A radio module sits on a small deck inside a drone. Datum: the radio's centre, x left, y aft, mm.

- The radio's flat base is 46 × 49 mm. It weighs 37 g and has M2 threads, 3.6 mm deep, facing down at (±17.5, ±19).
- Four posts, 5 mm across with M3 threads in their ends, support the deck from below at (±11, −19.5) and (±8.5, 11.5), underneath the radio.
- Frame posts, 5 mm across, stand at (±21, −28.5). Propeller tips pass at x = ±28.
- A hard knock loads the radio with 11 N in any direction.
- Dry weather; every gram counts.
- One per aircraft, 500 a year.

The support posts lie under the radio, so nothing may stand above the deck's face. That sets the thickness: an M3 countersink of 6.72 mm goes 1.66 mm deep, and 2 mm plate just holds it. The 11 N load asks for less.

I rout it from 7075-T6 sheet, 48 × 51 mm, which gives the radio 1 mm of border all round. The front edge then stays 0.5 mm clear of the frame posts, and the sides 4 mm clear of the propeller tips.

Four 2.2 mm holes let M2 screws reach the radio from below. A 16 × 14 mm window in the middle takes out metal that no screw needs.

The part in CadQuery (millimetres):

```python
"""Radio deck, built about the radio's centre, with its underside at z = 0.

The y values in DECK_POSTS and DECK_WINDOW count from the aircraft's centre, which lies DECK_Y ahead of the radio's.
"""

import cadquery as cq

SUNK_D = 6.72  # ISO 10642 M3
M2_CLEAR = 2.2
SUNK_CLEAR = 3.4
PLATE_T = 2
POCKET_R = 3.2
DECK_Y = 61.5
DECK_SIZE = (48, 51)
DECK_R = 2
DECK_POSTS = [(-11, 42), (11, 42), (-8.5, 73), (8.5, 73)]
DECK_WINDOW = (57.5, 16, 14)  # y, width, length
RADIO_GRID = (35, 38)


window = (
    cq.Workplane("XY")
    .center(0, DECK_WINDOW[0] - DECK_Y)
    .rect(*DECK_WINDOW[1:])
    .extrude(PLATE_T)
    .edges("|Z")
    .fillet(POCKET_R)
)

result = (
    cq.Workplane("XY")
    .rect(*DECK_SIZE)
    .extrude(PLATE_T)
    .edges("|Z")
    .fillet(DECK_R)
    .cut(window)
    .faces(">Z")
    .workplane(origin=(0, 0, 0))
    .rarray(*RADIO_GRID, 2, 2)
    .hole(M2_CLEAR)
    .faces(">Z")
    .workplane(origin=(0, 0, 0))
    .pushPoints([(x, y - DECK_Y) for x, y in DECK_POSTS])
    .cskHole(SUNK_CLEAR, SUNK_D, 90)
)
```
